The hollow foot of a phone mount's arm is squeezed by its hinge and needs something inside. The same piece must stop the arm at the end of its swing. The datum is the hinge axle.

- Tube: bore 15.6 mm along the axle and 8 mm deep, front corners bevelled by 1.2 mm, foot rounded to a 5 mm radius.
- Axle: 4.94 mm, pushed through last.
- The hinge presses the tube's side walls together with 357 N.
- The telescope's inner end lands 3.6 mm above the axle.
- The arm must stop at 120° above the deck. The deck lies 5.8 mm below the axle, with a pocket 13 mm wide and 1.4 mm deep whose front wall is 1 mm ahead of the axle.
- Worst push: 50 N at 53 mm up the arm.
- Annual quantity: 200,000.

Filling the foot from wall to wall lets the hinge's clamp pass through solid material, so the thin tube can't cave in. The block is 15.65 mm long, a press fit of 0.05 mm, and 7.9 mm deep. PBT-GF30 is stiff and creeps little under the lasting 357 N. Bevels of 1.3 mm clear the tube's shaped corners, and the top is flat at 3.6 mm for the telescope to land on.

The stop is a heel, 12 mm wide and 2.7 mm thick, that reaches 7 mm from the axle. It is set 30° off the arm's line, so it hangs straight down at 120° and meets the pocket's wall flat. The worst push is 50 × 53 = 2650 N mm, or 414 N at the heel's 6.4 mm. Where the heel leaves the block, 1.4 mm away, that bends it to about 40 MPa.

The moulding parts in its middle and is pulled along the axle's 5.1 mm hole. The axle then pins it in place.

The part in FreeCAD (millimetres):

```python
"""Foot plug."""

import FreeCAD as App
import Part
from FreeCAD import Vector
import math

DRAFT = 1.0
SEAT_DRAFT = 0.5
LEAD_IN = 0.3
PLAY = 0.1                      # taken once off the block's depth, and added once to its hole's diameter and its bevels
GRIP = 0.05                     # of a press fit, across
AXLE_D = 5
ARM_TOP_ANGLE = 120             # where the heel stops the arm
HEEL_R, HEEL_T, HEEL_W, HEEL_FRONT = 7, 2.7, 12, 1
SLEEVE_W = 17.6
SLEEVE_T = 10
SLEEVE_WALL = 1
BORE_W, BORE_T = SLEEVE_W - 2 * SLEEVE_WALL, SLEEVE_T - 2 * SLEEVE_WALL
VEE = 1.2                       # the bore's front corners are bevelled to a vee way for the shoe
PLUG_TOP = 3.6


def lean(height, angle=DRAFT):
    """How far a drafted wall leans over its height."""
    return height * math.tan(math.radians(angle))


def section(x, front, back, top, radius):
    """Outline at x with a flat top, flat sides and a foot round the axle, drawn in by the draft."""
    inset = lean(x, SEAT_DRAFT)
    front, back, top, radius = front + inset, back - inset, top - inset, radius - inset
    a = Vector(x, front, top)
    b = Vector(x, back, top)
    c = Vector(x, back, -math.sqrt(radius**2 - back**2))
    d = Vector(x, front, -math.sqrt(radius**2 - front**2))
    return Part.Wire([
        Part.LineSegment(a, b).toShape(),
        Part.LineSegment(b, c).toShape(),
        Part.Arc(c, Vector(x, 0, -radius), d).toShape(),
        Part.LineSegment(d, a).toShape(),
    ])


def drafted(length, *sizes):
    """Solid from x = 0 to length that narrows by the seat's draft."""
    return Part.makeLoft([section(0, *sizes), section(length, *sizes)], True, True)


# closes the sleeve's foot, backs its walls against the hinge's clamp and carries the heel; the axle pins it
half, bore = (BORE_W + GRIP) / 2, (AXLE_D + PLAY) / 2
depth = BORE_T - PLAY
plug = drafted(half, -depth / 2, depth / 2, PLUG_TOP, SLEEVE_T / 2)
plug = plug.makeChamfer(LEAD_IN, [e for e in plug.Edges if e.CenterOfMass.x > half - 0.01])

# bevel that clears the vee way
corner = Vector(half, -BORE_T / 2, -SLEEVE_T)
bevel = Part.Face(Part.makePolygon([
    corner,
    corner + Vector(0, VEE + PLAY, 0),
    corner + Vector(-VEE - PLAY, 0, 0),
    corner,
])).extrude(Vector(0, 0, 2 * SLEEVE_T))
plug = plug.cut(bevel)

heel = drafted(HEEL_W / 2, -HEEL_FRONT, HEEL_T - HEEL_FRONT, 0, HEEL_R)
heel.rotate(Vector(0, 0, 0), Vector(1, 0, 0), ARM_TOP_ANGLE - 90)
plug = plug.fuse(heel)

plug = plug.cut(Part.makeCone(bore, bore + lean(half, SEAT_DRAFT), half, Vector(0, 0, 0), Vector(1, 0, 0)))
plug = plug.fuse(plug.mirror(Vector(0, 0, 0), Vector(1, 0, 0))).removeSplitter()

result = plug
Part.show(result)
```
